A coil spring pushes a wheel arm down, and this part is where it pushes. Datum: the axis of the fixed M10 rod inside the spring, at the level of the arm's top edge.

- Arm: a 10 mm plate in line with the rod. Its level edge ends 17 ahead of the datum.
- Spring: 40 outside, standing on top. Rubber buffers, 25 across, meet the part from above and below at the ends of travel.
- Motion: the part swings 3.1° each way about a pivot 300 ahead and 29 below.
- Tyre: radius 75, about an axis 115 ahead and 10 below, from 16 to one side of the rod outward.

The spring gives 116 N level and 150 N at the top. A hard knock brings 730 N through spring and buffer together. 240 pieces a year.

The spring needs a flat seat that stays centred while the rod passes freely. I laser-cut a plate from 8 mm S235, mill one recess, 41 across and 2 deep, to locate the 40 mm spring, and weld the plate on the arm's edge.

The hole is 19. At the top of the swing the plate has moved 2.3 toward the pivot, so about 2 remain beside the rod for pivot play and weld scatter. A larger hole would take away the buffers' landing, which is a ring only 3 wide.

The plate is 50 wide and reaches 35 ahead of the rod. That gives 18 of overlap with the arm for welding and leaves about 6 to the tyre. Behind, 24 is enough to close the recess.

At the arm's end the knock gives 730 x 17 = 12.4 N m. Counting only the 6 mm left under the recess, that is about 41 MPa if the full 50 of width shares it. But the arm holds the plate on a 10 mm edge, so the middle carries more than its share. A strip 10 wide, taking it all alone, would see 12 410 / (10 x 6² / 6) = about 207 MPa. The true stress lies between the two, and S235 yields at 235, so the plate holds, with much less in hand than the 41 suggests.

CAD program (OpenSCAD, mm):

```openscad
// Spring shelf.

$fn = 96;

shelf_w = 50;
shelf_t = 8;
shelf_front = 35;
shelf_rear = 24;
shelf_hole = 19;
seat_d = 41;
seat_deep = 2;
corner_r = 6;
eps = 0.01;

module shelf() {
    difference() {
        linear_extrude(shelf_t)
            translate([0, (shelf_rear - shelf_front) / 2])
                offset(r = corner_r)
                    square([shelf_w - 2 * corner_r,
                            shelf_front + shelf_rear - 2 * corner_r], center = true);

        translate([0, 0, -eps])
            cylinder(d = shelf_hole, h = shelf_t + 2 * eps);
        translate([0, 0, shelf_t - seat_deep])
            cylinder(d = seat_d, h = seat_deep + eps);
    }
}

shelf();
```
